Four of these heat the cooking surface of a gas grill, each under its own grid of 243 x 490 mm. They stand 239 mm apart.

Datum: the middle of the front face, on the gas nozzle's axis.
- A 10 mm nozzle enters here. Its 2.1 mm jet passes 5.1 kW of natural gas at 1.0 kPa.
- A turning shutter on the front face has two 20 mm air holes, 19.5 mm to each side, and an M3 lock screw 6 mm right and 10.4 mm up.
- A flat plate, welded on 15 mm below the axis, closes the underside and holds the rear end.
- Loose flame channels with 6 mm holes lie on top, 17 mm above the axis. Their holes are 28 mm to each side and 345 mm back.
- A pilot tube, 6 mm thick, ends 26 mm back, 40 mm right and 21 mm up. It must light the first port.
- The firebox's rear wall is 408 mm back.
- 450 °C, dripping fat, 6,000 a year.

The burner has to draw in air, mix it and spread flame to the grid's corners. A bow-tie does that: 100 mm wide near both ends, 44 mm at the waist and 370 mm long. I cast it in 304 by the lost-wax process, with 3 mm walls. It is open below, so the core draws straight out, and the welded plate closes it.

Two ribs inside form the venturi. The throat is 12.4 mm wide and 29 mm high, about 360 mm². Beyond its outlet the mixture flows back outside the ribs to the front ports.

The ports are drilled in a jig: 46 of 2.8 mm in front, 46 of 2.6 mm behind, and three of 2.6 mm that carry flame across the waist. Together they have 543 mm², or 9.4 W/mm² at 5.1 kW. They reach from 42 to 358 mm back, and the first is 16 mm beyond the pilot's tip. Two cast pegs, 4 mm thick and 13 mm high, locate the flame channels.

The part in FreeCAD (millimetres):

```python
"""Burner."""

from math import cos, radians, sin
import FreeCAD as App
import Part
from FreeCAD import Vector

NOZZLE_D = 10
BURNER_UNDER = 15
BURNER_OVER = 17
BURNER_WALL = 3
BOW_TIE = [(35, 0), (35, 20), (50, 34), (50, 62), (22, 200), (50, 338), (50, 370)]  # half outline
VENTURI = [(9, 150), (6, 44), (33.5, 16.5)]  # half passage: outlet, throat, inlet
PORT_ROWS = [((41, 42), (13, 196.5), 2.8), ((13, 203.5), (41, 358), 2.6)]  # first port, last port, drill
BRIDGE = [(x, 200, 2.6) for x in (-6.5, 0, 6.5)]  # these ports lead the flame across the waist
PORTS_IN_ROW = 23
AIR_X = 19.5
AIR_D = 20
LOCK_R = 12
SHUT = 60
PEG = (28, 345)


def step(point, angle, length):
    return point[0] + length * cos(radians(angle)), point[1] + length * sin(radians(angle))


def both_sides(points):
    return [(side * x, y) for side in (1, -1) for x, y in points]


PORTS = [(side * (a[0] + (b[0] - a[0]) * k / (PORTS_IN_ROW - 1)), a[1] + (b[1] - a[1]) * k / (PORTS_IN_ROW - 1), d)
         for side in (1, -1) for a, b, d in PORT_ROWS for k in range(PORTS_IN_ROW)] + BRIDGE
LOCK = step((0, 0), 90 - SHUT / 2, LOCK_R)


def prism(points, height):
    return Part.Face(Part.makePolygon(points + points[:1])).extrude(Vector(0, 0, height))


def upright_edges(shape):
    return [e for e in shape.Edges if e.BoundBox.ZLength > 1]


def top_edges(shape):
    return max(shape.Faces, key=lambda f: f.CenterOfMass.z).Edges


def bent(points, t, radius, height):
    """A sheet with one bend: the points follow one face, and the metal lies on their left, inside the bend."""
    near = [Vector(x, y, -BURNER_UNDER) for x, y in points]
    left = [Vector(a.y - b.y, b.x - a.x, 0).normalize() for a, b in zip(near, near[1:])]
    far = [p + (m + n) * (t / (1 + m.dot(n))) for p, m, n in zip(near, left[:1] + left, left + left[-1:])]
    sheet = prism(near + far[::-1], height)
    for corner, r in ((far[1], radius), (near[1], radius + t)):
        edge = min(upright_edges(sheet), key=lambda e: (e.CenterOfMass - corner).Length)
        sheet = sheet.makeFillet(r, [edge])
    return sheet


drilled = True

height = BURNER_UNDER + BURNER_OVER
outline = BOW_TIE + [(-x, y) for x, y in BOW_TIE[::-1]]
bow_tie = prism([Vector(x, y, -BURNER_UNDER) for x, y in outline], height)
bow_tie = bow_tie.makeFillet(10, [e for e in upright_edges(bow_tie) if e.CenterOfMass.y > 1])
bow_tie = bow_tie.makeFillet(5, [e for e in upright_edges(bow_tie) if e.CenterOfMass.y < 1])

underside = min(bow_tie.Faces, key=lambda f: f.CenterOfMass.z)
chamber = underside.makeOffset2D(-BURNER_WALL).extrude(Vector(0, 0, height - BURNER_WALL))
# two ribs form the venturi; the mixture flows back beside them to the front ports
rib = bent(VENTURI, BURNER_WALL, 12, height - BURNER_WALL)
chamber = chamber.cut(rib).cut(rib.mirror(Vector(0, 0, 0), Vector(1, 0, 0)))
# the ends of the ribs: at the side walls and at the outlet
rib_ends = [e for e in upright_edges(chamber)
            if 17 < e.CenterOfMass.y < 24 or 149 < e.CenterOfMass.y < 151]
chamber = chamber.makeFillet(1.2, rib_ends)
chamber = chamber.makeFillet(1, top_edges(chamber))

burner = bow_tie.makeFillet(4, top_edges(bow_tie)).cut(chamber)

for x, y in both_sides([PEG]):
    burner = burner.fuse(Part.makeCone(2, 1.8, 13, Vector(x, y, BURNER_OVER)))

if drilled:
    depth = BURNER_WALL + 1
    ports = [Part.makeCylinder(d / 2, depth, Vector(x, y, BURNER_OVER - depth)) for x, y, d in PORTS]
    burner = burner.cut(Part.makeCompound(ports))
    front_holes = [(0, 0, NOZZLE_D / 2 + 0.25)]
    front_holes += [(x, z, AIR_D / 2) for x, z in both_sides([(AIR_X, 0)])]
    front_holes += [(LOCK[0], LOCK[1], 1.5)]
    for x, z, r in front_holes:
        burner = burner.cut(Part.makeCylinder(r, depth, Vector(x, 0, z), Vector(0, 1, 0)))

result = burner
Part.show(result)
```
